- Hinge pin of a hand-folded drawbar on an indoor tow vehicle; 400 a year.
- It passes through a fork 60 mm wide over its cheeks, each 10 mm thick with a 12 mm bore.
- Between the cheeks the drawbar turns on it through 180°, on two dry bushes of 12 mm bore, their middles 12 mm either side of the fork's centre.
- A lock pin with a 14 mm collar stands on the same side of the fork, 25 mm from this pin's axis.
- Worst load: 3.1 kN across the pin at one cheek, when the train snatches at one hook.
- Little end thrust.
- A dealer must be able to take it out with hand tools.
- Never greased, and wiped with wet cloths.

A plain headed pin with a clip at the far end is quick to fit and to remove. It is turned from 431 stainless, bought hardened and tempered to a yield of at least 600 MPa, so it needs no heat treatment after turning. It cuts more slowly than 303, but it too stays clean in dry bushes without plating that could wear off.

The running diameter is 11.96 mm, a sliding fit in 12 mm bores. Its section is 112 mm², so 3.1 kN gives 28 MPa in shear. Bending, over 13 mm from cheek to bush, could reach 240 MPa. Soft 303 is sure to bear only about 190 MPa before it yields, so a pin of it can stay bent after the worst snatch. The 431 yields at no less than 2.5 times the stress, at the same size. The pin must still be tested. The head, 18 mm across and 3 mm thick, clears the lock pin's collar by 9 mm.

Under the head, 60.2 mm of plain length leaves 0.2 mm of end play over the fork. Then comes a groove, 9 mm in diameter and 1.15 mm wide, for a standard E-clip. It lies outside the cheek and sees only end thrust. A 3 mm tip backs the clip, and its chamfer leads the pin through the bushes.

The part in CadQuery (millimetres):

```python
"""Pin, of 431 stainless, hardened and tempered to a yield of at least 600 MPa.
z = 0 lies under the head, on the fork's outer face; the shank runs down from it."""

import cadquery as cq

LEAD = 0.5  # chamfer round the head's outer edge
BLOCK_W = 60
PIN_RUN_D = 11.96
PIN_HEAD = 18
PIN_HEAD_T = 3
PIN_GROOVE = 9
PIN_SLOT = 1.15
PIN_TIP = 3
PIN_END_PLAY = 0.2


def turned(points):
    """Round piece from its half section (radius, z), revolved about z."""
    return cq.Workplane("XZ").polyline(points).close().revolve(360, (0, 0), (0, 1))


fork = BLOCK_W

r, head, groove, grip = PIN_RUN_D / 2, PIN_HEAD / 2, PIN_GROOVE / 2, fork + PIN_END_PLAY
length = grip + PIN_SLOT + PIN_TIP
pin = turned([(0, -length), (r - 1, -length), (r, 1 - length), (r, -grip - PIN_SLOT), (groove, -grip - PIN_SLOT), (groove, -grip), (r, -grip), (r, 0),
              (head, 0), (head, PIN_HEAD_T - LEAD), (head - LEAD, PIN_HEAD_T), (0, PIN_HEAD_T)])

result = pin
```
